Needed: 200,000 propellers a year for a 75 g indoor toy quadcopter, turning clockwise seen from above. Four rotors carry it, so each must hold up 19 g in hover and should reach 28 g at 24,000 rpm, where the motor gives 1.6 mN m.

Take the motor's top face as datum. A plain steel shaft, 1.0 mm across, stands 6 mm out of it, through a bush nose 3 mm across and 0.5 high. The pod round the motor is 10.5 mm across and rises 0.6. The propeller runs in a duct of 58 mm bore. A guard above has its underside at 12 mm near the axis and 5 mm at radius 27.5.

It must go on by hand pressure and stay on, and come off for cleaning. An anticlockwise twin is fitted on the same line, and the two must be told apart at a glance.

Two blades, 55 mm across, leave 1.5 mm to the duct. The pitch is 31 mm, with the blade angle held to 28 degrees near the hub. The blades are 7 mm wide at most in plan, and 0.85 to 1.3 mm thick along their middle.

At 24,000 rpm a blade of about 0.1 g pulls outward with some 9 N; over 3 mm² at its root that is 3 MPa, which is little for polypropylene. The fit on the shaft chooses the material. Three flats in the bore stand 0.05 mm under the shaft's diameter, a lasting strain of about 5%, and a stiffer plastic such as polycarbonate would crack there. A clear grade, injection moulded, also fills these thin blades.

The bore is blind and bottoms on the shaft's end, which keeps the hub 0.3 mm above the bush. A cone at its mouth leads the shaft in. One raised pip on each blade marks the clockwise hand.

CAD program (FreeCAD, mm):

```python
"""Propeller A. Turns clockwise, seen from above.

Heights count from the floor under the craft's feet; the motor's top face, the brief's datum, lies at MOTOR_TOP."""

import math
import FreeCAD as App
import Part
from FreeCAD import Vector

MOTOR_TOP = 27.4
SHAFT_D = 1
SHAFT_OUT = 6
PROP_R, PROP_PITCH, PROP_Z, PROP_STEEPEST, CAMBER, BLADE_EDGE = 27.5, 31, 30, 28, 0.06, 0.35  # two blades
BLADE = [(1.5, 3, 1.3), (5, 4, 1.15), (9, 6, 1.05), (13, 7, 0.95), (18, 7, 0.95), (22, 6.2, 0.95), (25.5, 4.6, 0.9), (PROP_R, 2.4, 0.85)]  # radius, width in plan, thickness
HUB_R, HUB_BASE_R, HUB_LOW, HUB_SHOULDER, HUB_TOP, HUB_GRIP = 2.35, 3, 28.2, 31.8, 34.5, 0.05
HUB_ROUND = 1.8
PIP_D = 1.2
PIP_H = 0.3
PIP_PITCH = 2
BLADE_PIP_R = 7


def ease(t):
    t = min(max(t, 0), 1)
    return t * t * (3 - 2 * t)


def curve(rows, x, column=1):
    """A smooth run through the rows that never overshoots them."""
    xs, ys = [r[0] for r in rows], [r[column] for r in rows]
    x = min(max(x, xs[0]), xs[-1])
    k = min(sum(v <= x for v in xs), len(xs) - 1) - 1
    rate = lambda i: (ys[i + 1] - ys[i]) / (xs[i + 1] - xs[i]) if 0 <= i < len(xs) - 1 else 0
    slope = lambda i: 2 * rate(i - 1) * rate(i) / (rate(i - 1) + rate(i)) if rate(i - 1) * rate(i) > 0 else 0
    h = xs[k + 1] - xs[k]
    t = (x - xs[k]) / h
    return ys[k] + (ys[k + 1] - ys[k]) * ease(t) + h * t * (1 - t) * ((1 - t) * slope(k) - t * slope(k + 1))


def pin(at, d, root, tip, draft):
    """A boss or core pin along z that is d across at its tip and grows toward its root."""
    height = abs(tip - root)
    return Part.makeCone(d / 2 + height * draft, d / 2, height, Vector(at[0], at[1], root), Vector(0, 0, tip - root))


def blade_slope(r):
    return min(PROP_PITCH / (2 * math.pi * r), math.tan(math.radians(PROP_STEEPEST)))


def mean_line(r, width):
    """Leading edge, middle and trailing edge of a cambered section; the leading one lies high, toward -y."""
    return [Vector(r, f * width, PROP_Z - f * width * blade_slope(r) + CAMBER * width * (f == 0)) for f in (-0.5, 0, 0.5)]


def spline(points):
    bspline = Part.BSplineCurve()
    bspline.interpolate(points)
    return bspline.toShape()


def blade_section(r, width, thickness):
    top, low = ([p + Vector(0, 0, way * t / 2) for p, t in zip(mean_line(r, width), (BLADE_EDGE, thickness, BLADE_EDGE))] for way in (1, -1))
    return Part.Wire([spline(top), Part.LineSegment(top[2], low[2]).toShape(), spline(low[::-1]), Part.LineSegment(low[0], top[0]).toShape()])


def hub():
    """The hub's half section, rounded at the top, turned about z."""
    corner = HUB_R - 0.05
    lean = math.atan2(0.05, HUB_TOP - HUB_SHOULDER - 0.5)
    setback = HUB_ROUND / math.tan((math.pi / 2 + lean) / 2)
    middle = (math.pi / 2 + lean) / 2
    start = Vector(0, corner + setback * math.sin(lean), HUB_TOP - setback * math.cos(lean))
    through = Vector(0, corner - setback + HUB_ROUND * math.cos(middle), HUB_TOP - HUB_ROUND + HUB_ROUND * math.sin(middle))
    end = Vector(0, corner - setback, HUB_TOP)
    outline = Part.makePolygon([
        end,
        Vector(0, 0, HUB_TOP),
        Vector(0, 0, HUB_LOW),
        Vector(0, HUB_BASE_R - 0.05, HUB_LOW),
        Vector(0, HUB_BASE_R, PROP_Z),
        Vector(0, HUB_BASE_R - 0.05, HUB_SHOULDER),
        Vector(0, HUB_R, HUB_SHOULDER + 0.5),
        start,
    ])
    profile = Part.Wire(outline.Edges + [Part.Arc(start, through, end).toShape()])
    return Part.Face(profile).revolve(Vector(0, 0, 0), Vector(0, 0, 1), 360)


def clockwise_propeller(pips):
    parts = [Part.makeLoft([blade_section(*row) for row in BLADE], True, False, False, 8)]
    for r in (BLADE_PIP_R + PIP_PITCH * k for k in range(pips)):
        back = mean_line(r, curve(BLADE, r))[1].z + curve(BLADE, r, 2) / 2
        parts.append(pin((r, 0), PIP_D, back - 0.45, back + PIP_H + 0.1, 0.05))
    parts += [p.rotated(Vector(0, 0, 0), Vector(0, 0, 1), 180) for p in parts]
    propeller = hub().multiFuse(parts).removeSplitter()

    # three flats yield on the shaft and grip it
    depth = MOTOR_TOP + SHAFT_OUT - HUB_LOW
    corner_r = (SHAFT_D - HUB_GRIP) / 2 / math.cos(math.pi / 3)
    corners = [Vector(corner_r * math.cos(a), corner_r * math.sin(a), HUB_LOW) for a in (0, 2 * math.pi / 3, 4 * math.pi / 3)]
    flats = Part.Face(Part.makePolygon(corners + corners[:1])).extrude(Vector(0, 0, depth))
    bore = Part.makeCylinder(SHAFT_D / 2 + 0.1, depth, Vector(0, 0, HUB_LOW)).common(flats)
    lead_in = Part.makeCone(SHAFT_D / 2 + 0.3, SHAFT_D / 2 - 0.1, 0.5, Vector(0, 0, HUB_LOW))
    return propeller.cut(bore).cut(lead_in)


result = clockwise_propeller(1)
Part.show(result)
```
